Design the rear part that clamps a lock to a cabinet door. The door's cut-out is 150 x 25 mm, the sheet 1.3 to 2.4 mm.

Datum is the cut-out's centre on the door's outer face. The housing's four posts, 6 mm thick with 2.55 mm pilot holes, end 2.6 mm behind the datum, at 9.3 mm to each side and 71.5 mm up and down. A 22.6 mm bearing passes through, 50.8 mm up. Round it turns a cam whose front is 19 mm behind the datum and which sweeps 38 mm. A plug and a bus-end switch need a 17 x 19 mm window 12.5 mm down, and the plug's 3.6 mm harness must be tied below that. Inside the part, 26.5 to 74.2 mm down, slides the lock's blocker, 8 mm wide, which reaches 12 mm behind the datum.

Forcing the door loads the clamp with about 400 N. Undone screws must stay with the part. Plastics are V-0, 0 to 50 °C indoors. Build rate: 10,000 a year.

The sheet varies by 1.1 mm, so the rim must always meet it before anything else touches. The rim starts 0.8 mm behind the door's outer face. Even 1.3 mm sheet then lifts the part 0.5 mm off the posts, and the screws squeeze the sheet. At 154.4 x 29 mm it overlaps the cut-out by 2.2 mm at the ends and 2 mm at the sides.

Each screw sits in a well with a 2 mm floor. Below the floor is a room 8 mm deep for a 7.5 mm thread, so a screw can leave its post while the others hold. A small washer on its waist keeps it in.

The back lies 16.5 mm deep but steps to 15 mm round the bearing. On the thickest sheet that leaves 2.4 mm to the cam there, and at least 0.9 mm beyond the step. Two slots take a cable tie. The hollow reaches 14.5 mm behind the datum, so the blocker clears the back by 2.5 mm, or 1.5 mm under the tie's 1 mm strap. It clears the lower screw wells by only 0.4 mm to each side.

Glass-filled V-0 nylon, PA6-GF30, is moulded with a straight pull, 2 mm walls and closed ends.

CAD program (CadQuery, mm):

```python
"""Bracket. Its rim clamps the door's sheet against the housing. Its four screws stay in it when they are undone.

x points out of the door, y across, z up. x = 0 is the door's outer face; the brief's datum, the cut-out's centre, lies at z = 97.5."""

from math import copysign, radians, tan
import cadquery as cq

WALL = 2
DRAFT = 1
FINE_DRAFT = 0.5
PIVOT_Z = 148.3
TUBE_D = 22.6
CUTOUT_L, CUTOUT_W, CUTOUT_Z, DOOR = 150, 25, 97.5, 1.3  # standard swing-handle cut-out, thinnest sheet
POST_D = 6
POST_END = -2.6
POSTS = [(i * (CUTOUT_W - POST_D - 0.4) / 2, CUTOUT_Z + k * (CUTOUT_L - POST_D - 1) / 2) for k in (-1, 1) for i in (-1, 1)]
PLAY = 0.2
BRACKET_L, BRACKET_W, BRACKET_D, BRACKET_R = 154.4, 29, 16.5, 6
BRACKET_BACK = [(15, BRACKET_D), (92, BRACKET_D), (104, 15), (161, 15), (162.5, BRACKET_D), (180, BRACKET_D)]  # height, depth
BRACKET_X = 0.5 - DOOR  # any door lifts it off the posts, so the screws squeeze the sheet
FIXING_D = 2.9
FIXING_THREAD = 7.5
CATCH_D, CATCH_T = 4, 0.5  # push-on washers that grip the screws' waists
FIXING_ROOM = POST_END - FIXING_THREAD - CATCH_T  # each screw backs right out of its post while the others hold
FIXING_X = FIXING_ROOM - WALL
PLUG_Z, PLUG_WINDOW, HARNESS_D, TIE_Z = 85, (17, 19), 3.6, 55  # for the harness plug, the bus-end switch and the cable tie


def slope(degrees):
    return tan(radians(degrees))


def depth(x):
    """A workplane parallel to the door; its axes are y and z."""
    return cq.Workplane("YZ", origin=(x, 0, 0))


def bracket_form(inset=0):
    sections = []
    for z, deep in BRACKET_BACK:
        back = inset - deep
        wide, narrow = (BRACKET_W / 2 - inset + (x - BRACKET_X) * slope(DRAFT) for x in (0, back))
        section = (
            cq.Sketch()
            .polygon([(0, wide), (back, narrow), (back, -narrow), (0, -wide), (0, wide)])
            .vertices("<X")
            .fillet(BRACKET_R - inset)
            .reset()
        )
        sections.append(section.moved(cq.Location((0, 0, z))))
    ends = (
        depth(BRACKET_X)
        .center(0, CUTOUT_Z)
        .rect(2 * BRACKET_W, BRACKET_L - 2 * inset)
        .extrude(-20, taper=1.5 * DRAFT)
    )
    return cq.Workplane("XY").placeSketch(*sections).loft(ruled=True).intersect(ends)


columns = depth(POST_END).pushPoints(POSTS).circle((POST_D + 3.6) / 2).extrude(-BRACKET_D, taper=-FINE_DRAFT)
bracket = bracket_form().cut(bracket_form(WALL).cut(columns))

# Wells for the screws, rooms for their threads, the bearing's hole, the harness plug's window and its tie's slots
bracket = bracket.cut(
    depth(FIXING_X).pushPoints(POSTS).circle((POST_D + 0.2) / 2).extrude(-BRACKET_D, taper=-FINE_DRAFT)
)
bracket = bracket.cut(depth(FIXING_X).pushPoints(POSTS).circle((FIXING_D + 2 * PLAY) / 2).extrude(WALL))
bracket = bracket.cut(
    depth(POST_END)
    .pushPoints([(y, z + copysign(0.6, z - CUTOUT_Z)) for y, z in POSTS])  # drawn out toward the end walls, to core the corners
    .slot2D(2 * 0.6 + CATCH_D + 3 * PLAY, CATCH_D + 3 * PLAY, 90)
    .extrude(FIXING_ROOM - POST_END, taper=FINE_DRAFT)
)
bracket = bracket.cut(
    depth(POST_END).center(0, PIVOT_Z).circle((TUBE_D + 0.8) / 2).extrude(-BRACKET_D, taper=-DRAFT)
)
plug_window = cq.Sketch().rect(*PLUG_WINDOW).vertices().fillet(1).reset()
bracket = bracket.cut(
    depth(POST_END).pushPoints([(0, PLUG_Z)]).placeSketch(plug_window).extrude(-BRACKET_D, taper=-DRAFT)
)
tie_slot = cq.Sketch().rect(2, 2 * 1.8).vertices().fillet(0.4).reset()
bracket = bracket.cut(
    depth(POST_END)
    .pushPoints([(side * (HARNESS_D / 2 + 1.3), TIE_Z) for side in (-1, 1)])
    .placeSketch(tie_slot)
    .extrude(-BRACKET_D, taper=-DRAFT)
)

result = bracket
```
